A hand lever locks the folding arm of a spraying drone. This part turns with the lever and pushes a sprung steel toe. Origin on the upright turning axis at the arm's mid-height, x outward along the arm, z up, in mm.

- Bearing: a plain bush, 8 bore and 10 long, in a boss from z 24.3 to 35.
- Lever: 4 thick, from z 35.7. It must not slip round or lift off.
- Toe: its flat back rests at x -5.5, reaches up to z 21.5 and spans y -6.5 to 1.5. A quarter turn must push it 0.4 further from the axis and hold it there unaided. The spring rises from 215 to 455 N.
- With the lever open, toe and part must pass each other as the arm swings down.
- Room below z 22.5: a pocket from y -6.6 to 6.6, out to x 3.5, with its floor at z 16.5.
- Dust and fertiliser; 1,800 a year.

To hold unaided, the cam must go past its highest point. Its lobe is a 7 mm circle set 2.5 mm off the axis, and shut it lies 15 degrees past dead centre. The toe moves 0.5 mm and comes back by almost 0.1 mm, so the spring itself keeps the lever shut.

The lobe is cut to a half-moon. Open, it lies beyond y 2, beside the toe's edge at 1.5, and the two pass.

The lobe touches the toe along only about 4.3 mm, since the toe's end is round. With 455 N that is a contact pressure of about 1,000 MPa, so the half-moon is hardened, and 420 stainless steel allows that. It withstands damp and dust, but fertiliser with chloride, such as potash, pits it, so the latch must be rinsed with fresh water after such work.

A 12 mm collar above the lobe bears up against the boss. The 7.96 mm shaft is ground for its bush. Two flats, 6 mm apart, drive the lever, and an M3 thread in the end takes the screw that holds it down. The part is turned first, then flats and half-moon are milled.

CAD program (FreeCAD, mm):

```python
"""Latch cam. An eccentric half-moon under a collar and a shaft with two flats. It pushes the toe against its spring, and stops past dead centre"""

import math
import FreeCAD as App
import Part
from FreeCAD import Vector

PITCHES = {3: 0.5, 4: 0.7, 5: 0.8, 6: 1.0, 9.73: 0.907}
LATCH_Z = (24.3, 35)
CAM_D, CAM_Z, CAM_COLLAR, CAM_SHAFT, CAM_FLATS = 12, 17, 1.5, 8, 6
CAM_LOBE, CAM_THROW, CAM_PAST, CAM_CHORD = 7, 2.5, 15, 2  # shut, the lobe lies this many degrees past dead centre
LEVER_T = 4
WAVE_GAP = 0.7


def polar(r, angle):
    return r * math.cos(math.radians(angle)), r * math.sin(math.radians(angle))


def drill(shape, holes):
    """Cuts holes as the tools leave them, with the drill's point."""
    for at, d, depth in holes:
        pitch = PITCHES[d]
        pilot = round((d - pitch) * 20) / 20
        deep, full = depth + 4 * pitch, depth + 2 * pitch
        point = 0.18 * pilot
        thread = Part.makeCylinder(d / 2, full, at - Vector(0, 0, full))
        bore = Part.makeCylinder(pilot / 2, deep, at - Vector(0, 0, deep))
        tip = Part.makeCone(0, pilot / 2, point, at - Vector(0, 0, deep + point))
        shape = shape.cut(thread.multiFuse([bore, tip]).removeSplitter())
    return shape


LEVER_Z = LATCH_Z[1] + WAVE_GAP
CAM_TOP, CAM_R, CAM_CUT_Z = LEVER_Z + LEVER_T, CAM_SHAFT / 2 - 0.02, LATCH_Z[0] - CAM_COLLAR
CAM_HOLES = [(Vector(0, 0, CAM_TOP), 3, 8)]  # at, d, depth: tapped downwards

collar = Part.makeCylinder(CAM_D / 2, CAM_COLLAR, Vector(0, 0, CAM_CUT_Z))
shaft = Part.makeCylinder(CAM_R, CAM_TOP - 0.4 - LATCH_Z[0], Vector(0, 0, LATCH_Z[0]))
chamfer = Part.makeCone(CAM_R, CAM_R - 0.4, 0.4, Vector(0, 0, CAM_TOP - 0.4))

u, v = polar(CAM_THROW, 180 + CAM_PAST)
lobe = Part.makeCylinder(CAM_LOBE / 2, CAM_CUT_Z - CAM_Z, Vector(u, v, CAM_Z))
moon = lobe.common(Part.makeBox(CAM_D - CAM_CHORD, 2 * CAM_D, CAM_CUT_Z - CAM_Z, Vector(-CAM_D, -CAM_D, CAM_Z)))

cam = collar.multiFuse([shaft, chamfer, moon]).removeSplitter()
for y in (-CAM_D, CAM_FLATS / 2):
    cam = cam.cut(Part.makeBox(2 * CAM_D, CAM_D - CAM_FLATS / 2, LEVER_T + 1, Vector(-CAM_D, y, LEVER_Z)))
cam = drill(cam, CAM_HOLES)

result = cam.removeSplitter()
Part.show(result)
```
